This is the nose of a small robotic fish: it closes the front of the hull and lets students see the lamps on the circuit board behind it. It fits a ring with a 78.2 mm bore, 12.5 mm deep, that holds an O-ring of 2 mm cord in an 81 mm groove from 7 to 9.7 mm behind the ring's front face; three M3 screws come in radially 3.5 mm behind that face, with their tips 37.5 mm from the axis. The board reaches 37 mm ahead of the face and is up to 50 mm wide, the pool is 0.5 m deep, gas inside can reach 0.3 bar, and 500 are made a year.

Seeing the lamps calls for a clear part, and pool knocks for a tough one, so I mould it in polycarbonate in a polished two-plate tool. The rounded nose is 65 mm long and clears the board. Its wall grows from 3 mm at the tip to 4.7 mm at the base.

A 12 mm skirt of 39 mm radius enters the ring and squeezes the O-ring by about a fifth. The screws must hold the dome without pressing on it, so their tips stand in a groove 3.4 mm wide with its floor at 37.2 mm radius, 0.3 mm clear. At 0.3 bar the dome pushes out with 0.03 × π × 39² = 143 N, or 48 N a screw. A round tip meets the groove's flat side only along a line about 1.1 mm long, where Hertz's formula gives a peak near 160 MPa even for a smooth tip. Polycarbonate yields at about 60 MPa, so at that gas pressure the screw's thread will dent the side, by perhaps 0.2 mm. The dome still holds: the 6.8 mm of skirt behind each tip is sheared by no more than 48 / (3 × 6.8) = 2.4 MPa, and the dent stays well short of the O-ring.

The groove is turned after moulding. A moulded one would need a split tool, whose parting line would cross the seal.

CAD program (FreeCAD, mm):

```python
"""Dome. x runs aft from its tip, so the ring's front face lies at x = 65."""

import math
import FreeCAD as App
import Part
from FreeCAD import Vector

DRAFT = math.tan(math.radians(0.5))
DOME_L = 65
LEAD_L, LEAD_R = 1.5, 0.5  # lead-in for the O-rings
DOME_OUT = [(0, 0), (8, 18.5), (20, 28.5), (40, 37.5), (DOME_L, 40.5)]
DOME_IN = [(3, 0), (10.2, 16.4), (21.6, 25.9), (40.8, 33.9), (DOME_L, 35.8)]
SKIRT_R, SKIRT_L = 39, 12
SEAT_R = SKIRT_R + 0.1
DOME_SCREW_X = 3.5
CATCH_W, CATCH_R = 3.4, 37.2  # the screws' heads seat on the ring, and their tips stand free in this groove of the skirt


def dome_side(points):
    side = Part.BSplineCurve()
    side.interpolate(Points=[Vector(x, y, 0) for x, y in points],
                     InitialTangent=Vector(0, 1, 0), FinalTangent=Vector(1, 0.02, 0))
    return side.toShape()


def dome_moulding():
    (_, out_r), (_, in_r), end = DOME_OUT[-1], DOME_IN[-1], DOME_L + SKIRT_L
    skirt = [(DOME_L, out_r), (DOME_L, SKIRT_R), (end - LEAD_L, SKIRT_R - (SKIRT_L - LEAD_L) * DRAFT), (end, SKIRT_R - LEAD_R),
             (end, in_r + SKIRT_L * DRAFT), (DOME_L, in_r)]
    edges = [dome_side(DOME_OUT)]
    edges += Part.makePolygon([Vector(x, y, 0) for x, y in skirt]).Edges
    edges.append(dome_side(DOME_IN))
    edges.append(Part.makeLine(Vector(*DOME_IN[0], 0), Vector(*DOME_OUT[0], 0)))
    return Part.Face(Part.Wire(edges)).revolve(Vector(0, 0, 0), Vector(1, 0, 0), 360)


def sleeve(bore, d, length):
    """A round sleeve about x, from x = 0 aft."""
    origin, aft = Vector(0, 0, 0), Vector(1, 0, 0)
    return Part.makeCylinder(d / 2, length, origin, aft).cut(Part.makeCylinder(bore / 2, length, origin, aft))


dome = dome_moulding()
catch = sleeve(2 * CATCH_R, 2 * SEAT_R, CATCH_W)
dome = dome.cut(catch.translated(Vector(DOME_L + DOME_SCREW_X - CATCH_W / 2, 0, 0)))

result = dome
Part.show(result)
```
